A roller holds up the top run of a rubber track. Two of these parts, one at each side, carry its axle above the open trough of a steel beam. Datum: the line of the two fixing bolts.

1. Bolts: M12, 66 mm apart along the beam, through both trough walls. Between the two plates each bolt runs in a spacer tube, 20 mm in outside diameter and 66 mm long, against which the feet are clamped; both tubes are welded to one of the plates.
2. Roller axle: 112 mm above the bolt line, midway between them. Its shoulders are 66 mm apart, and its ends beyond them are M12 threads.
3. The trough is 84 mm wide, so each side has 9 mm between shoulder and wall, including a shim of 0.5 to 1.5 mm.
4. Trough floor: 26 mm below the bolt line.
5. Guide horns of the track pass overhead, with their tips 177 mm above the bolt line.
6. Load: 2.1 kN down on the axle, shared by two, and up to 0.5 kN sideways from the horns, which press on the roller's rim up to 217 mm above the bolt line.
7. Mud and rain. 400 a year.

Of the 9 mm at each side, 8 go to the plate and about 1 to the shim. Sideways load governs: if one plate takes it all, 500 N x 217 mm on a foot of 100 x 8 mm, less its two bolt holes, gives 108,500 / 789 = 138 MPa. S355 plate, laser-cut with all its holes and painted, is enough.

The foot is 100 mm wide, which leaves 10.5 mm of steel outside each 13 mm bolt hole. It ends 18 mm below the bolt line, 8 mm clear of the trough floor, so the bolts set the height and not the floor.

Above the foot the plate tapers to a nose of 28 mm radius round the axle. Its top lies 140 mm above the bolts, 37 mm under the horns. The axle hole is 12.3 mm: the threaded end passes, and the shoulder seats on the plate.

CAD program (build123d, mm):

```python
"""Roller plate. The origin is the middle of the axle hole, with Y up, so the bolt line lies at Y -112.

ROLLER_Z, ROLLER_BOLT_Z, ROLLER_PLATE_FOOT and ROLLER_PLATE_SHOULDER are heights above the ground.
"""

import math
from build123d import *

ROLLER_Z = 428
M12_CLEAR = 13
PLATE = 8
BOLT_SPAN = 66
ROLLER_BOLT_Z = 316
ROLLER_PLATE_W, ROLLER_PLATE_FOOT, ROLLER_PLATE_SHOULDER, ROLLER_PLATE_R = 100, 298, 336, 28


def polar(r, angle):
    return r * math.cos(math.radians(angle)), r * math.sin(math.radians(angle))


def tangent(point, r, way):
    """Where the line from a point touches the circle of radius r about the origin."""
    return polar(r, math.degrees(math.atan2(point[1], point[0]) + way * math.acos(r / math.hypot(*point))))


width = ROLLER_PLATE_W
end = ROLLER_PLATE_FOOT - ROLLER_Z
shoulder = ROLLER_PLATE_SHOULDER - ROLLER_Z
r = ROLLER_PLATE_R
bolts = ROLLER_BOLT_Z - ROLLER_Z
hole = 12.3

way = 1 if end > 0 else -1
right = tangent((width / 2, shoulder), r, -way)
with BuildPart() as plate:
    with BuildSketch() as outline:
        with BuildLine():
            Polyline(right, (width / 2, shoulder), (width / 2, end), (-width / 2, end), (-width / 2, shoulder), (-right[0], right[1]))
            ThreePointArc((-right[0], right[1]), (0, -way * r), right)
        make_face()
        fillet(outline.vertices().filter_by_position(Axis.Y, end - 1, end + 1), 5)
        Circle(hole / 2, mode=Mode.SUBTRACT)
        with Locations((-BOLT_SPAN / 2, bolts), (BOLT_SPAN / 2, bolts)):
            Circle(M12_CLEAR / 2, mode=Mode.SUBTRACT)
    extrude(amount=PLATE)

result = plate.part
```
